This is the fixed half of the joint that lets a drone's arm fold down by 90 degrees. From the joint face on the arm's axis, a 30 mm tube ends 10 mm behind. A pivot with a 5.97 mm shank crosses 21.5 mm below the axis, and a hand screw with the same shank and an M4 end crosses 21.5 mm above. The moving half enters with tongues rounded to 6.5 mm: 9 mm wide at the pivot with its friction washers, 8.8 mm at the screw. Its flange is 10 mm thick and flat 6.5 mm beyond the pivot. The rotor lifts with 120 N, 365 mm out; springs squeeze the pivot with 3.6 kN. Three leads need a 22 mm way. Make 400 a year.

Thrust gives 120 x 365 = 44 N m and closes the joint, so I let broad faces take it. They reach 13 mm above the axis, 34.5 mm from the pivot, which puts at least 1.27 kN on the pin. Two 5.5 mm ears share it, with about 19 MPa of pressure in their holes. The springs' squeeze and rough handling are harsher, hence 7075-T6 and 2.5 mm radii at the ear roots.

The shape needs ears, a bore and cross holes, so it is milled from a block in three set-ups. The 35 mm sleeve takes the tube 38 mm deep in a 30.15 mm seat. A slit keel with an M3 screw pinches it, and rivet holes secure it.

Pivot and lock holes are reamed to 6 mm, so plain shanks bear in them; only the upper far ear is threaded M4. Behind the lower ears the flange runs 10 mm below the pivot. The folded arm's flange then rests on it over its full thickness. The mouth of the wire way is bevelled, because the leads bend there.

The part in CadQuery (millimetres):

```python
"""Hinge fork."""

import math
import cadquery as cq

M3_CLEAR = 3.4
ARM_D = 30
WIRE_WAY = 22
WIRE_WAY_EDGE = 1
TUBE_PLAY = 0.15  # of a seat over a drawn tube, which strays 0.1
SEAT_D = ARM_D + TUBE_PLAY
SLEEVE_D, SLEEVE_L, SLEEVE_BLEND, LEAD_IN = 35, 48, 6.5, 0.5
KEEL_W, KEEL_L, KEEL_DROP, NOTCH_R, PINCH_DROP = 12, 10, 27, 4.5, 23
SLIT_W, SLIT_SAW_D, SLIT_SAW_DROP, SLIT_SAW_IN = 1.5, 50, 36, 9
RIVET_HOLE = 3.3
RIVET_IN = 19
FLANGE_D, FLANGE_T, FLANGE_FLAT = 40, 10, 13
LUG_AT, LUG_R, LUG_W, LUG_TOE, LUG_ROOT_R, TONGUE_W, LUG_PLAY = 21.5, 6.5, 20, 15.6, 2.5, 9, 0.1
HEEL_DROP = FLANGE_T  # under the pivot: the folded arm's flange lies flat on the fork's heel
PIN_HOLE = 6
SIDES = (-1, 1)
LUG_BACK = LUG_R + LUG_PLAY


def blended_bar(x, d, width, low, high):
    """A circle with an upright bar through it, blended in."""
    r, w = d / 2, width / 2
    blend_z = math.sqrt((r + SLEEVE_BLEND) ** 2 - (w + SLEEVE_BLEND) ** 2)
    touch_y = (w + SLEEVE_BLEND) * r / (r + SLEEVE_BLEND)
    touch_z = blend_z * r / (r + SLEEVE_BLEND)
    section = (
        cq.Workplane("YZ", origin=(x, 0, 0))
        .moveTo(-w, low)
        .lineTo(w, low)
        .lineTo(w, -blend_z)
        .tangentArcPoint((touch_y, -touch_z), relative=False)
    )
    if high > r:
        section = (
            section.threePointArc((r, 0), (touch_y, touch_z))
            .tangentArcPoint((w, blend_z), relative=False)
            .lineTo(w, high)
            .lineTo(-w, high)
            .lineTo(-w, blend_z)
            .tangentArcPoint((-touch_y, touch_z), relative=False)
            .threePointArc((-r, 0), (-touch_y, -touch_z))
        )
    else:
        section = section.threePointArc((0, r), (-touch_y, -touch_z))
    return section.tangentArcPoint((-w, -blend_z), relative=False).close()


def sleeve_cuts(mouth, stop):
    """What is cut from a tube sleeve that opens toward -x: tube seat, wire way, slit, and holes for the pinch screw and rivets."""
    r = SEAT_D / 2
    end = stop + FLANGE_T
    bore = (
        cq.Workplane("XY")
        .polyline([
            (mouth, 0),
            (end, 0),
            (end, WIRE_WAY / 2 + WIRE_WAY_EDGE),  # no sharp edge where the leads bend
            (end - WIRE_WAY_EDGE, WIRE_WAY / 2),
            (stop, WIRE_WAY / 2),
            (stop, r),
            (mouth + LEAD_IN, r),
            (mouth, r + LEAD_IN),
        ])
        .close()
        .revolve(360, (0, 0), (1, 0))
    )
    slit = (
        cq.Workplane("XZ")
        .center(mouth + SLIT_SAW_IN - SLIT_SAW_D / 2, -SLIT_SAW_DROP)
        .slot2D(2 * SLIT_SAW_D, SLIT_SAW_D)
        .extrude(SLIT_W / 2, both=True)
    )
    pinch = cq.Workplane("XZ").center(mouth + KEEL_L / 2, -PINCH_DROP)
    clearance = pinch.circle(M3_CLEAR / 2).extrude(KEEL_W)
    thread = pinch.circle(3 / 2).extrude(-KEEL_W)
    rivets = (
        cq.Workplane("XZ")
        .center(mouth + RIVET_IN, 0)
        .circle(RIVET_HOLE / 2)
        .extrude(FLANGE_D / 2, both=True)
    )
    return bore.union(slit).union(clearance).union(thread).union(rivets)


def keel_notch():
    """Seen from the side: the gap between the pinch lug and the pivot lug."""
    return (
        cq.Workplane("XZ")
        .center((KEEL_L - SLEEVE_L - FLANGE_T) / 2, -(SLEEVE_D + KEEL_DROP) / 2)
        .rect(SLEEVE_L - KEEL_L - FLANGE_T, KEEL_DROP)
        .extrude(FLANGE_D, both=True)
        .edges("|Y")
        .fillet(NOTCH_R)
    )


def lug_roots():
    """Seen along the arm: the flange's face with the roots of two forks."""
    r, flat, top = FLANGE_D / 2, FLANGE_FLAT, LUG_AT + LUG_R
    flat_y = math.sqrt(r**2 - flat**2)
    outer, inner = LUG_W / 2, TONGUE_W / 2
    roots = cq.Workplane("YZ", origin=(-LUG_BACK, 0, 0)).moveTo(-flat_y, flat)
    for s in SIDES:
        roots = (
            roots.threePointArc((s * r, 0), (s * flat_y, s * flat))
            .lineTo(s * (outer + LUG_ROOT_R), s * flat)
            .tangentArcPoint((s * outer, s * (flat + LUG_ROOT_R)), relative=False)
            .lineTo(s * outer, s * top)
            .lineTo(s * inner, s * top)
            .lineTo(s * inner, s * (flat + LUG_ROOT_R))
            .tangentArcPoint((s * (inner - LUG_ROOT_R), s * flat), relative=False)
            .lineTo(-s * (inner - LUG_ROOT_R), s * flat)
            .tangentArcPoint((-s * inner, s * (flat + LUG_ROOT_R)), relative=False)
            .lineTo(-s * inner, s * top)
            .lineTo(-s * outer, s * top)
            .lineTo(-s * outer, s * (flat + LUG_ROOT_R))
            .tangentArcPoint((-s * (outer + LUG_ROOT_R), s * flat), relative=False)
            .lineTo(-s * flat_y, s * flat)
        )
    return roots.close()


def lug_tips():
    """The ears that stand in front of the flange."""
    width = (LUG_W - TONGUE_W) / 2
    rounds = (
        cq.Workplane("XZ")
        .pushPoints([(0, LUG_AT), (0, -LUG_AT)])
        .circle(LUG_R)
        .extrude(FLANGE_D / 2, both=True)
    )
    return (
        cq.Workplane("YZ")
        .rarray(LUG_W - width, LUG_TOE + LUG_AT + LUG_R, 2, 2)
        .rect(width, LUG_AT + LUG_R - LUG_TOE)
        .extrude(LUG_R)
        .intersect(rounds)
    )


sleeve = blended_bar(-SLEEVE_L, SLEEVE_D, KEEL_W, -KEEL_DROP, 0).extrude(SLEEVE_L - FLANGE_T)
flange = blended_bar(-FLANGE_T, FLANGE_D, LUG_W, -LUG_AT - HEEL_DROP, LUG_AT + LUG_R).extrude(FLANGE_T - LUG_BACK)

lower_pin = cq.Workplane("XZ").center(0, -LUG_AT).circle(PIN_HOLE / 2).extrude(FLANGE_D / 2, both=True)
upper_pin = cq.Workplane("XZ").center(0, LUG_AT).circle(PIN_HOLE / 2).extrude(LUG_W)
upper_thread = cq.Workplane("XZ").center(0, LUG_AT).circle(4 / 2).extrude(-LUG_W)  # M4 in the fork's far ear

result = (
    sleeve.cut(keel_notch())
    .union(flange)
    .union(lug_roots().extrude(LUG_BACK))
    .union(lug_tips())
    .cut(sleeve_cuts(-SLEEVE_L, -FLANGE_T))
    .cut(lower_pin)
    .cut(upper_pin)
    .cut(upper_thread)
)
```
